Design the driven stub axle of a skid-steered carrier, 400 a year. Distances in mm, outward from the outer bearing's mounting face.

- Two ball bearing units, bore 30: one from 0 to 40 with balls at 18, one from -135 to -175 with balls at -153.
- A loose ring from 40 to 46, 44 outside, its outer mouth chamfered 3.5. It passes side load from the axle to the bearing.
- Sprocket, bore 30, from -99.5 to -49.5, then a spacer to the bearing. Retain them from the inner end with a 1.5 circlip.
- Wheel hub, bore 30, from 58 to 128, its inner mouth chamfered 3.5, clamped by an M20 x 1.5 nut on a 3 washer.
- Sprocket and hub use keys 8 x 7, 45 and 56 long. Peak torque 392 N m. The chain pulls nearly level, at -59 or -90, on a pitch radius of 60.8.
- At the wheel's centre, 125 out: 1,000 N upward, plus 700 N sideways at 250 radius, reversing each turn.

Rotating bending decides the steel. At the outer bearing's balls the moment is 1,000 N x 0.107 m + 175 N m = 282 N m, or 106 MPa on 30 mm. Keyways and set-screw marks raise that to an estimated 180 MPa. At peak torque the sprocket's keyway has more to bear. With the chain at -59, its pull of 392 / 0.0608 = 6,450 N bends the axle there by 273 N m. On a front wheel the tyre's thrust of 392 / 0.25 = 1,570 N adds 92 N m, and 155 of the 282 N m stand square to both. Together that is 397 N m or 150 MPa, and about 250 MPa with the same allowance for the keyway. C45 endures about 219 MPa, 42CrMo4 about 288, so I take 42CrMo4, bought quenched and tempered and turned as it is.

The circlip's groove, at -100, is too weak as drawn. With the chain at -90 and the same loads, it bears 216 N m from the chain, 52 from the thrust and 87 square to both. Together that is 282 N m, or 123 MPa on 28.6 mm. Its sharp corners raise that about threefold, to 370 MPa, which 42CrMo4 doesn't endure. The groove must move 25 mm inward, to -125, with a 25 mm spacer between sprocket and circlip. So near the inner bearing it sees about 195 MPa, corners included.

A 44 mm collar, 12 mm long, fills the gap between ring and hub and takes the nut's clamping force. Both its corners have 3 mm fillets, which the 3.5 mm chamfers clear.

The hub seat is 68 mm long, 2 mm short of the hub, so the nut clamps the hub and not the axle's shoulder. The hub's keyway starts 3 mm beyond the fillet, to keep the two stress raisers apart. A groove for the circlip leaves the sprocket 0.6 mm of play: 0.5 beside the circlip and 0.1 in the groove. Overall length is 336 mm.

The model, in CadQuery:

```python
"""Axle. Of bar that is sold quenched and tempered. The origin lies on the face of the collar that bears on the shoulder ring."""

import cadquery as cq

UP = (0, 0, 1)
RIGHT = (1, 0, 0)
BODY_W = 810
SIDE_X = BODY_W / 2
INNER_X = 270
CHAIN_XS = (315, 346)  # the two chain lines, from the carrier's middle; the sprocket's length is centred between them
CHAIN_X = sum(CHAIN_XS) / 2
SPROCKET_L = 50
BORE, SHAFT_PLAY, LEAD_IN = 30, 0.02, 1
UNIT_H = 40
KEY_W = 8
KEY_H = 7
KEY_SUNK = 4
SPROCKET_KEY = 45
HUB_KEY = 56
SHOULDER_R = 3
SHOULDER_RING_L = 6
UNIT_END = SIDE_X + UNIT_H
COLLAR_X, AXLE_COLLAR_D, COLLAR_L = UNIT_END + SHOULDER_RING_L, 44, 12
CIRCLIP_PLAY = 0.5
GROOVE_D = 28.6
GROOVE_W = 1.6
GROOVE_AT = COLLAR_X - CHAIN_X + SPROCKET_L / 2 + CIRCLIP_PLAY
THREAD_D, THREAD_PITCH, THREAD_L, RELIEF_D, RELIEF_W = 20, 1.5, 32, 17.6, 3
DRAW = 2  # by which a seat is shorter than what its nut clamps
HUB_L = 70
STAND_OUT = 3  # of a shaft's end from its bearing
JOURNAL_L, SEAT_L = COLLAR_X - (INNER_X - UNIT_H) + STAND_OUT, HUB_L - DRAW


def turned(*corners):
    """Half section (radius, z) of a round piece."""
    return cq.Workplane("XZ").polyline(corners).close()


def key_seat(diameter, z, length):
    """Floor of a keyway in a shaft, on its +x side."""
    return cq.Workplane(cq.Plane((diameter / 2 - KEY_SUNK, 0, z), UP, RIGHT)).slot2D(length, KEY_W)


r, c, shoulder = (BORE - SHAFT_PLAY) / 2, LEAD_IN, COLLAR_L + SEAT_L
collar, tip = AXLE_COLLAR_D / 2, shoulder + THREAD_L
axle = turned((0, -JOURNAL_L), (r - c, -JOURNAL_L), (r, c - JOURNAL_L), (r, 0), (collar - c / 2, 0), (collar, c / 2), (collar, COLLAR_L - c / 2),
              (collar - c / 2, COLLAR_L), (r, COLLAR_L), (r, shoulder - c), (r - c, shoulder), (RELIEF_D / 2, shoulder), (RELIEF_D / 2, shoulder + RELIEF_W),
              (THREAD_D / 2, shoulder + RELIEF_W), (THREAD_D / 2, tip - THREAD_PITCH), (THREAD_D / 2 - THREAD_PITCH, tip), (0, tip)
              ).revolve(360, (0, 0, 0), (0, 1, 0))
axle = (
    axle.edges("%CIRCLE")
    .edges(cq.selectors.BoxSelector((-1, -1, -c), (1, 1, COLLAR_L + c)))
    .edges(cq.selectors.RadiusNthSelector(0))
    .fillet(SHOULDER_R)
)
groove = cq.Workplane("XY", origin=(0, 0, -GROOVE_AT)).circle(BORE).circle(GROOVE_D / 2).extrude(-GROOVE_W)
axle = (
    axle.cut(groove)
    .cut(key_seat(BORE, CHAIN_X - COLLAR_X, SPROCKET_KEY).extrude(KEY_H))
    .cut(key_seat(BORE, COLLAR_L + SEAT_L / 2, HUB_KEY).extrude(KEY_H))
)

result = axle
```
